Please design the housing for the laser distance sensor that looks forward over each front wheel of a driverless forklift. Take the datum at the middle of its footprint, on the flat steel top of the wheel guard.

The sensor fits a 22.5 mm panel hole, faces forward 66 mm above the datum and reaches 28 mm behind its panel. Its cable leaves astern at the same height through a grommet that needs a 10 mm hole. A steel lug, 72 mm wide, stands on the guard inside the housing. Its stern face is 37 mm behind the datum, with two M6 threads 24 mm to each side and 20 mm up. A separate flat lid closes the top.

The truck's outline is 61 mm outboard. The guard's flat runs from 51 mm behind to 57 mm ahead, and ends 54 mm outboard. Expect knocks from pallets, indoors. We need 600 a year.

The housing needs four walls, an open foot that drops over the lug and an open top for the lid. Box section already has that shape, so I saw it to length and only drill it; a folded box would need a seam weld.

S235 section of 120 × 80 mm with 3 mm walls fits. Its side is 60 mm from the datum, inside the 61 mm outline, and 80 mm of length stays on the guard's flat. Sideways it overhangs the flat by 6 mm, so the outboard wall has no steel under it and leaves a 3 mm slit along the foot; the other three walls stand on the guard, and no seal is asked for there. The stern wall's inner face lies 37 mm back, right against the lug, so the screws pull steel on steel. Inside there are 74 mm fore and aft for the sensor's 28 mm and the cable's bend.

At 132 mm tall, the sensor sits at mid-height. The front wall has the 22.5 mm hole. The stern wall has the 10 mm cable hole and two 6.6 mm holes for the M6 screws, which are reached from outside. Powder coat protects it after the lid is on.

CAD program (CadQuery, mm):

```python
"""Pod tube."""

import cadquery as cq

CLEAR = {3: 3.4, 4: 4.5, 5: 5.5, 6: 6.6, 8: 9, 10: 11, 12: 13.5, 16: 17.5, 20: 22}  # ISO 273
PANEL_HOLE = 22.5
POD_W = 120
POD_L = 80
POD_H = 132
POD_T = 3
POD_SCREW = (24, 20)


def rear(y=0):
    """Sketched in x and z, facing the stern."""
    return cq.Workplane("XZ", origin=(0, y, 0))


def both(half):
    """A whole outline from its right half."""
    return [*half, *((-u, *rest) for u, *rest in reversed(half))]


def rounded_block(w, h, r, height):
    return cq.Workplane("XY").rect(w, h).extrude(height).edges("|Z").fillet(r)


tube = rounded_block(POD_W, POD_L, 2 * POD_T, POD_H).cut(
    rounded_block(POD_W - 2 * POD_T, POD_L - 2 * POD_T, POD_T, POD_H)
)

screws = rear(-POD_L / 2).pushPoints(both([POD_SCREW])).circle(CLEAR[6] / 2).extrude(-POD_T)
cable = rear(-POD_L / 2).center(0, POD_H / 2).circle(10 / 2).extrude(-POD_T)
panel = rear(POD_L / 2).center(0, POD_H / 2).circle(PANEL_HOLE / 2).extrude(POD_T)

result = tube.cut(screws).cut(cable).cut(panel)
```
